Drive wheel for the feed of a rock drill. A 20B roller chain (pitch 31.75, rollers 19.05, 19.56 between inner plates) must pull with 21 kN. The hydraulic motor gives 950 N m at its limit, but its shaft must carry no side load.

From the chain's midplane: the box's walls stand 42 to each side. Two 6009 bearings (45 × 75 × 16, inner ring 54.7 outside) are held between them, with their outer faces at 40.5. On one side the motor's splined shaft, ISO 14, 6 × 26 × 32, reaches in from 44 to 9. The other side is closed by a cover.

It starts, stops and reverses all day, with grit on the chain. We build 20 a year. The less there is to come loose in there, the better.

Torque decides the teeth. Nine give a mean radius of 9 × 31.75 / 2π = 45.5 mm and a pull of 950 / 0.0455 = 21 kN; ten would give under 19. The toothed rim is 18 wide, to run between the chain's plates. That leaves 0.78 of room on each side, and on square teeth a chain that swings would land its plates on the corners. So both sides are turned back by 4 at the tips, on a radius of 32, which makes the room there 4.78.

Teeth and both journals are one piece, so no key or screw can work loose, and the bearings take the chain's pull at 10.5 kN each. The journals are 45, ground for a press fit. The 54 shoulder between them stays just under the inner rings' 54.7. A sharp corner between journal and shoulder is one that no grinding wheel leaves, and where a shaft that reverses all day starts to crack. So both corners have a radius of 0.6, which the rings' own corners of 1 clear.

The motor's spline goes straight into the bore, 40 deep, and beyond that the bore opens to 34. The journal over the grooves is the weakest ring, and 950 N m shears it at about 73 MPa.

I take 42CrMo4: tough in the core, and the teeth can be hardened against grit. It is turned first, then the teeth are milled, the spline broached, the teeth induction-hardened and, last, the journals ground.

CAD program (build123d, mm):

```python
"""Feed sprocket. Teeth and journals in one piece; the motor is at +z."""

import math
from build123d import *

CHAIN_PITCH = 31.75
CHAIN_TEETH = 9
CHAIN_ROLLER = 19.05
CHAIN_TOOTH = 18
CHAIN_TIP = 104
CHAIN_RELIEF, CHAIN_SIDE_R = 4, 32  # the teeth's sides fall back so far at the tips, on this radius
CHAIN_R = CHAIN_PITCH / 2 / math.sin(math.pi / CHAIN_TEETH)
FEED_GAP = 84
FEED_CHEEK_T = 15
FEED_FACING = 3
MOTOR_SHAFT_L = 35
RIBS, RIB_ROOT, RIB_TIP, RIB_W = 6, 26, 32, 6  # the motors' shafts: spline ISO 14, 6 x 26 x 32
JOURNAL_BEARING = (45, 75, 16, 54.7)
JOURNAL_SHOULDER = 54
JOURNAL_HOLLOW = 34
JOURNAL_R = 0.6  # in the corner at the shoulder; the bearing's own corner is 1
JOURNAL_IN = 13.5  # from the milled outer face of the box's wall to the end of the journal
UP = (0, 0, 1)
ON_FLOOR = (Align.CENTER, Align.CENTER, Align.MIN)


def polar(r, angle, centre=(0, 0)):
    return (centre[0] + r * math.cos(math.radians(angle)), centre[1] + r * math.sin(math.radians(angle)))


def outline(*corners, mode=Mode.ADD):
    """Adds a polygon to the open sketch; a corner is (x, y) or (x, y, radius)."""
    with BuildSketch(mode=Mode.PRIVATE) as shape:
        Polygon(*[c[:2] for c in corners], align=None)
        for x, y, *radius in corners:
            if radius:
                fillet(shape.vertices().sort_by_distance((x, y, 0))[0], radius[0])
    add(shape.sketch, mode=mode)


def holes(d, *points):
    with Locations(*points):
        Circle(d / 2, mode=Mode.SUBTRACT)


def half_section(*corners):
    """The half section of a turned piece; a corner is (diameter, z) or (diameter, z, chamfer)."""
    spots, points = [Vector(c[0] / 2, c[1]) for c in corners], []
    for k, corner in enumerate(corners):
        neighbours = (spots[k - 1], spots[(k + 1) % len(spots)])
        points += [spots[k] + (n - spots[k]).normalized() * corner[2] for n in neighbours] if len(corner) > 2 else [spots[k]]
    return Face(Wire.make_polygon([(p.X, 0, p.Y) for p in points]))


def axis_at(point, way, x_way=None):
    return Plane(origin=point, z_dir=way, x_dir=x_way).location


def rod(d, start, end, mode=Mode.ADD):
    """Adds a round between two points to the open part, or bores it out."""
    run = Vector(end) - Vector(start)
    with Locations(axis_at(start, run)):
        Cylinder(d / 2, run.length, align=ON_FLOOR, mode=mode)


def bore(d, start, end):
    rod(d, start, end, Mode.SUBTRACT)


def rib_corners(width, reach):
    """The star of a motor's spline; one rib lies on +x."""
    arm = [(width / 2 / math.tan(math.pi / RIBS), -width / 2), (reach, -width / 2), (reach, width / 2)]
    return [polar(math.hypot(x, y), math.degrees(math.atan2(y, x)) + 360 * k / RIBS) for k in range(RIBS) for x, y in arm]


MOTOR_GROOVES = rib_corners(RIB_W + 0.1, RIB_TIP / 2 + 0.2)


def prism(corners, z0, z1, mode=Mode.ADD):
    """Adds an upright prism to the open part, or cuts it out."""
    with BuildSketch(Plane.XY.offset(z0), mode=Mode.PRIVATE) as plan:
        outline(*corners)
    extrude(plan.sketch, z1 - z0, dir=UP, mode=mode)


def motor_socket(z0, z1):
    bore(RIB_ROOT, (0, 0, z0), (0, 0, z1))
    prism(MOTOR_GROOVES, z0, z1, Mode.SUBTRACT)


JOURNAL = JOURNAL_BEARING[0] + 0.008


def journals(top, end):
    """The half section of a hollow shaft with a journal at each end, and a spline for the motor in its top."""
    wide, socket = JOURNAL_BEARING[2], top - MOTOR_SHAFT_L - 5
    return half_section((RIB_ROOT, top, 0.8), (JOURNAL, top, 1), (JOURNAL, top - wide), (JOURNAL_SHOULDER, top - wide), (JOURNAL_SHOULDER, end + wide),
                        (JOURNAL, end + wide), (JOURNAL, end, 1), (JOURNAL_HOLLOW, end, 1), (JOURNAL_HOLLOW, socket), (RIB_ROOT, socket))


def chain_teeth():
    """A gap lies on +x; the flanks are straight, at the largest seating angle of ISO 606."""
    seat = CHAIN_ROLLER / 2 + 0.1
    flank = math.radians(20 + 45 / CHAIN_TEETH)
    start = Vector(CHAIN_R - seat * math.sin(flank), seat * math.cos(flank))
    end = start + Vector(math.cos(flank), math.sin(flank)) * CHAIN_ROLLER
    with BuildSketch(mode=Mode.PRIVATE) as teeth:
        Circle(CHAIN_TIP / 2)
        with PolarLocations(0, CHAIN_TEETH):
            holes(2 * seat, (CHAIN_R, 0))
            outline((start.X, -start.Y), (end.X, -end.Y), (end.X, end.Y), (start.X, start.Y), mode=Mode.SUBTRACT)
    return teeth.sketch


def rim():
    """The half section of the turned rim; its sides fall back toward the teeth's tips, and meet beyond them."""
    half, tip = CHAIN_TOOTH / 2, CHAIN_TIP / 2
    reach = lambda deep: math.sqrt(deep * (2 * CHAIN_SIDE_R - deep))  # outward, until a side has fallen back so deep
    start = tip - reach(CHAIN_RELIEF)
    with BuildSketch(Plane.XZ, mode=Mode.PRIVATE) as section:
        with BuildLine():
            Polyline((start, half), (0, half), (0, -half), (start, -half))
            for s in (-1, 1):
                ThreePointArc((start, s * half), (tip, s * (half - CHAIN_RELIEF)), (start + reach(half), 0))
        make_face()
    return section.sketch.face()


FEED_FACE = FEED_GAP / 2 + FEED_CHEEK_T - FEED_FACING
FEED_HALF = FEED_FACE - JOURNAL_IN

with BuildPart() as sprocket:
    extrude(chain_teeth(), CHAIN_TOOTH, both=True)
    revolve(rim(), Axis.Z, mode=Mode.INTERSECT)  # brings the teeth to their width
    bore(JOURNAL, (0, 0, -CHAIN_TOOTH), (0, 0, CHAIN_TOOTH))
    revolve(journals(FEED_HALF, -FEED_HALF), Axis.Z)
    for s in (-1, 1):
        fillet(sprocket.edges().filter_by(GeomType.CIRCLE).sort_by_distance((JOURNAL / 2, 0, s * (FEED_HALF - JOURNAL_BEARING[2])))[0], JOURNAL_R)
    motor_socket(-FEED_HALF, FEED_HALF)

result = sprocket.part
```
